One vacuum line has to be shared among four suction pads under the turning frame of a glass lifter.

Datum: the frame's rotation axis and the underside of its centre plate. The plate is 8 mm thick and has two M6 threaded holes at x = ±14, y = 97. The supply, an 8 mm hose, comes from the axis and loops up from below. Two pad hoses leave toward +x and two toward -x, also 8 mm. All use push-in fittings with G1/4 threads, 8 mm long and 15 mm across the hexagon.

Keep beyond y = 40, where a rotary union hangs, and inside a radius of 140 mm, where a ring is welded under the plate. With fittings it may hang down 80 mm. Vacuum is up to 85 kPa; spray and dust reach it. A leak here weakens half the grip. 400 a year.

Tees screwed together would do the job, but each joint is one more place to leak. A solid block needs only the threads for its hoses and one plug. It is 6061, sawn from flat bar to 45 by 76 by 40 mm.

One 11.8 mm gallery, drilled from the inner end and plugged, runs along the middle. Two cross holes, 24 and 60 mm from that end, cut through it and give the four outlets. Their 36 mm pitch leaves 21 mm between the fittings' hexagons for a spanner. The inlet rises from below into the first crossing.

The M6 screws pass between the cross holes, 42 mm from the end. There they keep 4.8 mm of metal to the gallery and 5.2 mm to the block's side. Every thread is G1/4, 11 mm deep, so one jig and one tap serve all six. The outer corners lie 133 mm from the axis, inside the welded ring.

The model, in FreeCAD:

```python
"""Manifold. A gallery from a plugged end, an inlet from below, and two cross holes that give four outlets.

Modelled upside down: z = 0 is the face against the centre plate, and z runs downward from it.
y = 0 is the plugged inner end, 55 mm from the frame's axis, and y runs outward.
"""

import FreeCAD as App
import Part
from FreeCAD import Vector

CLEAR = {3: 3.4, 4: 4.5, 5: 5.5, 6: 6.6, 8: 9, 10: 11}
PORT_D = 13.16
PORT_CORE = 11.8
MANIFOLD_L = 76
MANIFOLD_W = 45
MANIFOLD_H = 40
MANIFOLD_PORTS, MANIFOLD_BOLT, GALLERY_Z, PORT_DEPTH = (24, 60), (14, 42), 20, 11
X, Y, Z = Vector(1, 0, 0), Vector(0, 1, 0), Vector(0, 0, 1)
BOTH = (-1, 1)


def at(x, y, z, along=Z):
    """A place whose z axis points along the given way."""
    x_dir = Y if abs(along.x) > 0.5 else X
    return App.Placement(Vector(x, y, z), App.Rotation(x_dir, along.cross(x_dir), along, "ZXY"))


def rod(d, length, start=(0, 0, 0), along=Z):
    cylinder = Part.makeCylinder(d / 2, length)
    cylinder.Placement = at(*start, along)
    return cylinder


part = Part.makeBox(MANIFOLD_W, MANIFOLD_L, MANIFOLD_H, Vector(-MANIFOLD_W / 2, 0, 0))

# the gallery ends in the last cross hole, which also takes up the drill's point
part = part.cut(rod(PORT_CORE, MANIFOLD_PORTS[-1], (0, 0, GALLERY_Z), Y))
for y in MANIFOLD_PORTS:
    part = part.cut(rod(PORT_CORE, MANIFOLD_W, (-MANIFOLD_W / 2, y, GALLERY_Z), X))
part = part.cut(rod(PORT_CORE, MANIFOLD_H - GALLERY_Z, (0, MANIFOLD_PORTS[0], MANIFOLD_H), -Z))

# threaded ports and bolt holes
part = part.cut(rod(PORT_D, PORT_DEPTH, (0, 0, GALLERY_Z), Y))
part = part.cut(rod(PORT_D, PORT_DEPTH, (0, MANIFOLD_PORTS[0], MANIFOLD_H), -Z))
for side in BOTH:
    for y in MANIFOLD_PORTS:
        part = part.cut(rod(PORT_D, PORT_DEPTH, (side * MANIFOLD_W / 2, y, GALLERY_Z), X * -side))
    part = part.cut(rod(CLEAR[6], MANIFOLD_H, (side * MANIFOLD_BOLT[0], MANIFOLD_BOLT[1], 0), Z))

result = part
Part.show(result)
```
